You are to design the driven axle of a rail-going sprayer. Measure x from its middle, right positive.

It turns in two self-aligning bearings, bore 20 mm, at x = ±92, whose own set screws grip it. Also on it, all with 20 mm bores and 6 mm keyways to DIN 6885:
- drive gear, −34 to −2
- reel clutch, 115 to 185
- rail roller hubs, 266 to 345 on each side
- wheel hubs, 345 to 398 on each side, to be held from the ends

The wheels' middles are at ±390. On uneven concrete one wheel may carry 834 N. Allow 55 N m of drive torque. Everything slides on from the ends during assembly, and must come off again after years of wet spray.

Bending decides. The weakest section is the inner end of the clutch's keyseat, at x = 124.5: 834 N x 265.5 mm is 221 N m, and the keyed section has 642 mm³, so 345 MPa. Mild steel would bend; 42CrMo4, quenched and tempered to a yield point of 750 MPa, carries it. But the axle turns, so this stress reverses at every turn, and the end of the keyseat about doubles it, to 690 MPa. The steel bears some 400 MPa without end, which is 480 N on the wheel. An even share of the carriage's 135 kg is 331 N and stays below that; 834 N may come only in passing, for thousands of turns and not for millions.

Every hub has the same bore, so the axle has one diameter from end to end, ground to 19.96 mm and zinc-plated. Without a shoulder anything can go on from either side, and the bearings' screws locate it.

Six keyseats, 6 mm wide and 3.5 mm deep, lie in one line: 20 mm long at −18 and 134.5 for gear and clutch, 40 mm long at ±308 and ±372 for rollers and wheels.

An M8 thread, 20 mm deep in each end, takes the screw that holds the wheel. It leaves 2.5 mm below the outer keyseat's floor.

The part in CadQuery (millimetres):

```python
"""Rear axle, drawn along z: z here is the brief's x."""

from math import radians, tan
import cadquery as cq

SIDES = (-1, 1)
COARSE = {3: 0.5, 4: 0.7, 5: 0.8, 6: 1, 8: 1.25, 10: 1.5, 12: 1.75, 16: 2}
KEY = 6
KEY_DEPTH = 3.5
AXLE_D, AXLE_END, AXLE_PLAY = 20, 398, 0.04
AXLE_TAP = 20  # M8 in each end
SHAFT_D = AXLE_D - AXLE_PLAY  # bearings, hubs, gear and clutch all slide on
GAUGE = 636
GEAR_X = -2
SPROCKET_T = 5
CLUTCH_X = 161
CLUTCH_FACE = 16
LINING_T = 3
CHAIN_X = CLUTCH_X + CLUTCH_FACE + LINING_T + SPROCKET_T / 2
RELEASE_KEY_Z = -48


def core_drill(d, pitch):
    return round(d - pitch, 1)


def tapped(z, d, depth, pitch):
    """A blind tapped hole down from z, with its point; the core hole goes three pitches deeper."""
    r, deep = core_drill(d, pitch) / 2, depth + 3 * pitch
    return (
        cq.Workplane("XZ", origin=(0, 0, z))
        .polyline([
            (0, 0), (d / 2, 0), (d / 2, -depth), (r, -depth),
            (r, -deep), (0, -deep - r * tan(radians(31))),
        ])
        .close()
        .revolve(360, (0, 0, 0), (0, 1, 0))
    )


def keyseats(d, seats, depth=KEY_DEPTH):
    """Seats (z, length) in a shaft along z, toward +x."""
    cutters = cq.Workplane("YZ", origin=(d / 2 - depth, 0, 0))
    for z, length in seats:
        cutters = cutters.union(
            cq.Workplane("YZ", origin=(d / 2 - depth, 0, z))
            .slot2D(length, KEY, 90)
            .extrude(d / 2)
        )
    return cutters


ROLLER_KEYS, RIM_KEYS = ([(s * x, 40) for s in SIDES] for x in (GAUGE / 2 - 10, AXLE_END - 26))
DRIVE_KEYS = [(GEAR_X - 16, 20), (CHAIN_X + RELEASE_KEY_Z, 20)]
seats = ROLLER_KEYS + RIM_KEYS + DRIVE_KEYS

end_hole = tapped(AXLE_END, 8, AXLE_TAP, COARSE[8])

result = (
    cq.Workplane("XY")
    .circle(SHAFT_D / 2)
    .extrude(AXLE_END, both=True)
    .faces("<Z or >Z")
    .chamfer(1)
    .cut(end_hole)
    .cut(end_hole.mirror("XY"))
    .cut(keyseats(AXLE_D, seats))
)
```
